We need 20,000 lids a year for a U-shaped converter case, closing its top and rear. Datum (mm): x from the middle, y back from the panel's face, z up from the underside.
- Case walls: inner faces x=±51.5. Ahead of y=27.7 the right wall jogs in to x=48.5, top z=39.7; cover that recess to x=52.5.
- Bay roof z=41.8; rear limit y=282.
- M3 screws from outside, z=36: right y=37, 159; left y=37, 159, 270. Another passes through at left y=10, z=36.4, into a bracket whose face is x=-50.5.
- Rear lugs, face y=280.2, threaded M3 at x=±42, z=12.5, tops at z=16.5.
- Two fans fill x=-41.5 to 40, y=2.2–30.2, up to z=41.2, with 4 mm corner radii.
- A 73 mm live card leaves the rear at z=6–7.6; keep 2 clear.
- 6 l/s of warm air leaves at the rear.

The fans already reach z = 41.2, so a 0.8 lid over them would top out at 42.0 and hit the bay's roof at 41.8 even with no play. The roof is therefore notched, 81 wide and back to y = 31.5. The left fan's rounded corner dips under the notch's edge.

The lid is 0.8 mm galvanised DX51D from a progressive die. Skirts 10 deep slide inside the walls with 0.1 play a side. Extruded collars give the side screws 1.8 mm of thread, where the bare sheet would give 0.8. Over the jogged wall the skirt stops and the roof runs flat to the full width.

The rear bends down as a grille. Its 75 holes of 5 mm open 1,470 mm², so 6 l/s leaves at 4.1 m/s. The webs are 0.85, about one sheet thickness. A window 77 wide and up to z = 10.1 clears the card by 2 at the sides and 2.5 above.

The part in CadQuery (millimetres):

```python
"""Cover."""

import math
import cadquery as cq

CASE_W, CASE_H, CASE_D = 105, 41.2, 281
BASE_T, COVER_T = 1, 0.8  # each is bent over a radius of its own thickness
RECESS_Y = 26.7
RELIEF = 1.2
NOTCH_W, NOTCH_D = 81, 31.5  # in the cover, over the fans
SKIRT_H, SKIRT_END, SKIRT_PLAY = 10, 278.5, 0.1  # the cover's flanges, inside the walls
COVER_SCREW_Z = 36
RIGHT_SCREWS_Y = (37, 159)
LEFT_SCREWS_Y = (*RIGHT_SCREWS_Y, 270)
GRILLE_Z, VENT, VENT_PITCH, VENT_COLUMNS, VENT_ROWS, VENT_Z = 6.6, 5, 5.85, 16, 5, 14.8  # rear grille
LUG_X = 42
LUG_SCREW_Z = 12.5
LUG_TOP = 16.5
WINDOW_W, WINDOW_GAP = 77, 2.5  # the grille closes round the live card at the mains' clearance
M3 = 3
M3_WIDE = 3.4
COLLAR_H = 1
CSK_D = 5.5
CSK_HOLE = 4.4
PANEL_T = 1.2
CORNER_BRACKET_Z = (33.2, 39.6)
PIVOT_Y = 10
BOARD_T = 1.6
BOARD_Z = 6
HALF = CASE_W / 2
TOP = BOARD_Z + BOARD_T
WALL_START = RECESS_Y + 1
SKIRT_X = HALF - BASE_T - SKIRT_PLAY - COVER_T / 2
ROOF_X = SKIRT_X - 1.5 * COVER_T
CORNER_SCREW_Z = sum(CORNER_BRACKET_Z) / 2
VENTS = [(x, z) for row in range(VENT_ROWS) for count in [VENT_COLUMNS - 1 + row % 2] for i in range(count)
         for x, z in [((i - (count - 1) / 2) * VENT_PITCH, VENT_Z + row * VENT_PITCH * math.sin(math.radians(60)))]
         if z > LUG_TOP or abs(x) < (WINDOW_W - VENT) / 2]
WINDOW = (WINDOW_W, 2 * (TOP + WINDOW_GAP - GRILLE_Z))  # about the grille's lower edge


def box_between(low, high):
    size = [b - a for a, b in zip(low, high)]
    return cq.Workplane("XY", origin=low).box(*size, centered=False)


# roof and flanges
skirt_low = CASE_H - SKIRT_H
outside = box_between((-SKIRT_X - COVER_T / 2, PANEL_T, skirt_low), (SKIRT_X + COVER_T / 2, SKIRT_END, CASE_H))
inside = box_between((-SKIRT_X + COVER_T / 2, PANEL_T, skirt_low), (SKIRT_X - COVER_T / 2, SKIRT_END, CASE_H - COVER_T))
cover = (
    outside.edges("|Y and >Z").fillet(2 * COVER_T)
    .cut(inside.edges("|Y and >Z").fillet(COVER_T))
)

# over the right wall's recess the roof runs flat to the full width
cover = (
    cover
    .cut(box_between((ROOF_X - COVER_T / 2, 0, 0), (HALF, WALL_START, CASE_H)))
    .union(box_between((ROOF_X - COVER_T, PANEL_T, CASE_H - COVER_T), (HALF, WALL_START - RELIEF, CASE_H)))
    .cut(box_between((-NOTCH_W / 2, 0, 0), (NOTCH_W / 2, NOTCH_D, CASE_H)))
)

# extruded M3 collars on the flanges' inner faces
for side, ys in ((1, RIGHT_SCREWS_Y), (-1, LEFT_SCREWS_Y)):
    screws = (
        cq.Workplane("YZ", origin=(side * (SKIRT_X - COVER_T / 2), 0, 0))
        .pushPoints([(y, COVER_SCREW_Z) for y in ys])
    )
    cover = (
        cover
        .union(screws.circle((M3 + COVER_T) / 2).extrude(-side * COLLAR_H))
        .cut(screws.circle(M3 / 2).extrude(max(COVER_T, COLLAR_H), both=True))
    )

corner_hole = (
    cq.Workplane("YZ", origin=(-HALF, PIVOT_Y, CORNER_SCREW_Z))
    .circle(M3_WIDE / 2)
    .extrude(BASE_T + SKIRT_PLAY + COVER_T)
)
cover = cover.cut(corner_hole)

# rear grille
outside = box_between((-ROOF_X, SKIRT_END, GRILLE_Z), (ROOF_X, CASE_D, CASE_H))
inside = box_between((-ROOF_X, SKIRT_END, GRILLE_Z), (ROOF_X, CASE_D - COVER_T, CASE_H - COVER_T))
grille = (
    outside.edges("|X and >Y and >Z").fillet(2 * COVER_T)
    .cut(inside.edges("|X and >Y and >Z").fillet(COVER_T))
)
vents = (
    cq.Workplane("XZ", origin=(0, CASE_D, 0))
    .pushPoints(VENTS)
    .circle(VENT / 2)
    .extrude(COVER_T)
)
window = (
    cq.Workplane("XZ", origin=(0, CASE_D, GRILLE_Z))
    .rect(*WINDOW)
    .extrude(COVER_T)
    .edges("|Y")
    .fillet(0.5)
)
cover = cover.union(grille).cut(vents).cut(window)
cover = (
    cover.copyWorkplane(cq.Workplane("ZX", origin=(0, CASE_D, 0)))
    .pushPoints([(LUG_SCREW_Z, side * LUG_X) for side in (-1, 1)])
    .cskHole(CSK_HOLE, CSK_D, 90, depth=COVER_T)
)

result = cover
```
